Hub for the load wheel of a driverless forklift, 400 a year. Distances z run outward along the axle from the inner face of the shaft seal.

- Tread: polyurethane, bonded on at 168 diameter, z = -9 to 91.
- Bearings: two taper rollers 45 x 75 x 20, back to back, at z = 8 to 28 and 42 to 62. Seal 75 outside, z = 0 to 8. The axle ends at z = 76.
- Fixed axle flange: 146 diameter, z = -21 to -5.
- Brake: its fixed body is 92 inside and 144 outside, from z = -5 to 36. Its rotor ends at z = 40 with six M6 threads on a 105 circle, and passes 200 N m to the hub.
- A 146 mm dust cover with three M6 screws on a 124 circle closes the outside.
- Load: 20 kN radial at z = 41.
- The wheel must come off outward, with the brake staying on the axle.

Everything here is concentric, so the hub is turned from C45, then drilled and zinc plated. The tread's seat and the bearing seats are masked and stay bare: the tread would hold no better than the zinc under it, and 8 µm of zinc would make the bores 16 µm tighter. The brake has to share its length with the inner bearing, so I cut a ring-shaped pocket, 88 to 148 mm in diameter and 40 deep, round the bearing's seat. It leaves 2 mm of air round the brake, a 6.5 mm sleeve over the bearing and a 10 mm rim under the tread. Behind the pocket the hub is solid up to z = 79 and joins rim to bearings.

Between the bearings a 14 mm rib of 67 bore gives both outer rings a shoulder. The seats are 74.96, a press fit, because the outer rings turn under the load.

Six screw holes reach the brake's rotor from the outside, counterbored from the cover's face. With these screws and the axle's nut out, the hub slides off and the brake stays. The rim's inner end is bored to 150 and clears the axle flange by 2 mm.

The part in CadQuery (millimetres):

```python
"""Wheel hub."""

import cadquery as cq

WHEEL_W = 100
WHEEL_X = 421
RIM_D = 168
HUB_X, HUB_RECESS = 430, 150  # the hub's inner face, from which its sizes run; the rim reaches back over the stub's flange
WHEEL_BEARING = (45, 75, 20)
WHEEL_BEARING_AT = (8, 42)
CAP_AT = 79
CAP_PCD = 124
BRAKE_POCKET = (88, 148, 40)
ROTOR_PCD = 105
ROTOR_SCREW_AT = 65
PITCH = {3: 0.5, 4: 0.7, 5: 0.8, 6: 1, 8: 1.25, 10: 1.5, 12: 1.75, 16: 2, 20: 2.5}


def tapped(d, depth):
    """A blind thread, with the tap drill's run-out and point below it."""
    drill = round(d - PITCH[d], 1)
    end = depth + 3 * PITCH[d]
    return turned([(0, 0), (d / 2, 0), (d / 2, -depth), (drill / 2, -depth), (drill / 2, -end), (0, -end - 0.3 * drill)])


def turned(profile):
    """Revolves (radius, height) points about the Z axis."""
    return cq.Workplane("XZ").polyline(profile).close().revolve(360, (0, 0, 0), (0, 1, 0))


TYRE_SEAT, HUB_SEAT = (RIM_D - 0.04) / 2, (WHEEL_BEARING[1] - 0.04) / 2  # the tread is bonded on; the bearing seats are P7, since the cups turn under the load
RIM = (WHEEL_X - HUB_X, WHEEL_X + WHEEL_W - HUB_X)
HUB_OUTSIDE = [(RIM_D / 2 - 1, RIM[0]), (TYRE_SEAT, RIM[0] + 3), (TYRE_SEAT, RIM[1] - 1), (RIM_D / 2 - 1, RIM[1])]
HUB_SHOULDER = WHEEL_BEARING_AT[0] + WHEEL_BEARING[2], WHEEL_BEARING_AT[1]
HUB_INSIDE = [(HUB_RECESS / 2 + 1, RIM[0]), (HUB_RECESS / 2, RIM[0] + 1), (HUB_RECESS / 2, 0), (38.5, 0), (HUB_SEAT, 1), (HUB_SEAT, HUB_SHOULDER[0]), *[(33.5, z) for z in HUB_SHOULDER],
              (HUB_SEAT, HUB_SHOULDER[1]), (HUB_SEAT, CAP_AT - 1), (38.5, CAP_AT), (74, CAP_AT), (74, CAP_AT + 4), (81, RIM[1])]

inner, outer, depth = BRAKE_POCKET
cap_face = cq.Workplane("XY", origin=(0, 0, CAP_AT))
cap_thread = tapped(6, 12).val()

result = (
    turned(HUB_OUTSIDE + HUB_INSIDE[::-1])
    .cut(cq.Workplane("XY").circle(outer / 2).circle(inner / 2).extrude(depth))
    .copyWorkplane(cap_face)
    .polarArray(ROTOR_PCD / 2, 0, 360, 6)
    .cboreHole(6.6, 11, CAP_AT - ROTOR_SCREW_AT, CAP_AT - depth)
    .copyWorkplane(cap_face)
    .polarArray(CAP_PCD / 2, 90, 360, 3)
    .cutEach(lambda loc: cap_thread.moved(loc), True)
)
```
